The fork mast tilts about two pivots at its foot, and each pivot needs a plate that ties it to the mast.

From the pivot's axis, x forward and z up: the mast's side channel occupies x 50 to 180 and begins at z -45. Its flat outer face is 330 mm from the machine's middle. The pivot itself is a steel tube, 60 mm outside and 93 mm long, centred 340 mm from the middle; it will be welded into your part. The chassis holds it between two plates whose inner faces are 290 and 390 mm from the middle.

Tilting loads each side with 35 kN fore and aft, and the pallet adds 10 kN down. The mast tilts 6° forward and 12° back. 200 pieces a year.

The channel's face lies 10 mm inside the pivot tube's centre. A 20 mm plate laid flat on that face is therefore centred on the tube, and the load passes without twisting it. It also stays well inside the gap between the chassis plates.

Round the pivot the plate has a 45 mm radius and a 60.4 mm hole, through which the tube is welded from both sides. The ring beside the hole is 14.8 mm wide: 36 kN / (2 x 14.8 x 20 mm²) = 61 MPa.

From there the outline widens to cover the channel's face from z -45 to 140. This gives long welds, and the 35 kN, which acts near the lower end, is spread up the channel. Where the plate leaves the channel it is about 178 mm high, so bending hardly counts.

S355 plate, cut to outline with rounded corners, needs no further work before welding.

The model, in build123d:

```python
"""Mast foot lug, drawn lying flat: from the pivot's axis, x is forward, y is up (the brief's z) and the thickness is along z."""

import math
from build123d import *

CHANNEL = (130, 50, 12)
MAST_X = 115
MAST_LOW = -45
MAST_PLATE_T = 20
CUT = Mode.SUBTRACT


def polar(r, angle):
    return Vector(r * math.cos(math.radians(angle)), r * math.sin(math.radians(angle)))


def joined(arcs):
    """A face bounded by arcs (start, middle, end) and the straight lines between them."""
    edges = []
    for (a, m, b), following in zip(arcs, arcs[1:] + arcs[:1]):
        if (a - b).length > 1e-6:
            edges.append(Edge.make_three_point_arc(a, m, b))
        if (b - following[0]).length > 1e-6:
            edges.append(Edge.make_line(b, following[0]))
    face = Face(Wire(edges))
    return face if face.normal_at().Z > 0 else -face


def lobes(*circles):
    """The outline of a band drawn anticlockwise round circles (x, y, radius); a negative radius is hollow, none a sharp corner."""
    circles = [(Vector(c[0], c[1]), c[2] if len(c) > 2 else 0) for c in circles]
    normals = []
    for (p, r), (q, s) in zip(circles, circles[1:] + circles[:1]):
        normals.append(math.degrees(math.atan2((q - p).Y, (q - p).X) - math.acos((r - s) / (q - p).length)))
    arcs = []
    for k, (p, r) in enumerate(circles):
        a, b = normals[k - 1], normals[k]
        sweep = (b - a) % 360 if r > 0 else -((a - b) % 360)
        arcs.append((p + polar(r, a), p + polar(r, a + sweep / 2), p + polar(r, b)))
    return joined(arcs)


def holes(d, *points):
    """Round holes in the open sketch."""
    with Locations(*points):
        Circle(d / 2, mode=CUT)


MAST_BACK, MAST_FRONT = MAST_X - CHANNEL[0] / 2, MAST_X + CHANNEL[0] / 2

with BuildPart() as part:
    with BuildSketch():
        add(lobes((0, 0, 45), (MAST_FRONT - 25, MAST_LOW + 10, 10), (MAST_FRONT - 25, 130, 10), (MAST_BACK + 10, 130, 10)))
        holes(60.4, (0, 0))
    extrude(amount=MAST_PLATE_T)

result = part.part
```
